Along the back of a rehabilitation glove's finger, collars hold an air bellows every 15 mm. Each collar needs a footing on the 2 mm neoprene below it, and that footing is this part: 560,000 a year.

Requirements, from the top of the cloth (z 0) under the collar's middle, x along the finger:

- The collar's legs stand 15 mm apart inside, up to z 5.5. Above that its opening narrows to 10.1 mm.
- A claw at the foot of each leg reaches in to y ±6.8, over x ±1.5 and z 0 to 1.6. The collar is pressed on from above, once, and must then stay.
- The bellows' neck, 10 mm across with its axis at z 12, is to be borne from below.
- In a bent finger the collar lifts with about 10 N.
- The cloth lies flat only over x ±3.8; beyond that it is gathered up.
- It is fixed to the cloth before the bellows is there.

560,000 pieces a year on flat, open cloth suggest a button, and a machine that sews buttons. So the part is an ABS injection moulding with four needle holes of 1.4 mm, at x ±1.4 and y ±4.8, each with a lead-in on top.

The plate is 6 mm long, to stay on the flat cloth, 14.8 mm wide between the legs and 3 mm high. In each side a pocket, 3.2 mm long and 0.7 mm deep, takes a claw. Above it, 1.3 mm of plate holds the claw down. The 10 N of lift bears on two claws of 3 x 0.6 mm, which is 2.8 MPa.

A cradle, 3 x 6 mm, rises from the middle, and its top is hollowed to a radius of 5.05 mm for the neck. It is narrower than the plate, because it has to pass into the narrow part of the collar's opening. Its sides have 1° of draft.

CAD program (CadQuery, mm):

```python
"""Saddle."""

import math
import cadquery as cq

DRAFT = 1  # degrees
AXIS = 12  # bellows axis above the cloth
FOOT_W = 6
NECK_D = 10
SEAT_D = NECK_D + 0.1
SADDLE_W, SADDLE_H, CRADLE_L, CRADLE_W, NEEDLE_D, NEEDLE_X, NEEDLE_Y = 14.8, 3, 3, 6, 1.4, 1.4, 4.8
CLAW_W, CLAW_H, CLAW_REACH, CLAW_PLAY = 3, 1.6, 0.6, 0.1


def pilot(d, mouth, bottom):
    """A needle hole on the z axis, with a lead-in at its mouth."""
    lead = mouth + math.copysign(0.4, bottom - mouth)
    tip = d / 2 - abs(bottom - lead) * math.tan(math.radians(0.3))
    return (
        cq.Workplane("XZ")
        .polyline([(0, mouth), (d / 2 + 0.4, mouth), (d / 2, lead), (tip, bottom), (0, bottom)])
        .close()
        .revolve(360, (0, 0, 0), (0, 1, 0))
    )


def make_saddle(tacks=(0,), claw=(-CLAW_W / 2, CLAW_W / 2)):
    """Four needle holes at each of the tacks, a pocket for a claw in either side, and a cradle for the bellows."""
    foot = (
        cq.Workplane("XY")
        .center(tacks[-1] / 2, 0)
        .rect(tacks[-1] + FOOT_W, SADDLE_W)
        .extrude(SADDLE_H)
        .edges("|Z")
        .fillet(0.8)
        .faces(">Z")
        .edges()
        .chamfer(0.4)
    )
    cradle = (
        cq.Workplane("XY", origin=(0, 0, SADDLE_H))
        .placeSketch(cq.Sketch().rect(CRADLE_L, CRADLE_W).vertices().fillet(0.8))
        .extrude(AXIS - SADDLE_H, taper=DRAFT)
    )
    seat = cq.Workplane("YZ", origin=(-FOOT_W / 2, 0, AXIS)).circle(SEAT_D / 2).extrude(FOOT_W)
    pockets = (
        cq.Workplane("XY")
        .pushPoints([(sum(claw) / 2, side * SADDLE_W / 2) for side in (-1, 1)])
        .rect(claw[1] - claw[0] + 2 * CLAW_PLAY, 2 * (CLAW_REACH + CLAW_PLAY))
        .extrude(CLAW_H + CLAW_PLAY)
    )
    needle = pilot(NEEDLE_D, SADDLE_H, 0).val()
    needles = (
        cq.Workplane("XY")
        .pushPoints([(x + end * NEEDLE_X, side * NEEDLE_Y) for x in tacks for end in (-1, 1) for side in (-1, 1)])
        .eachpoint(lambda loc: needle.moved(loc))
    )
    return foot.union(cradle).cut(seat).cut(pockets).cut(needles)


result = make_saddle()
```
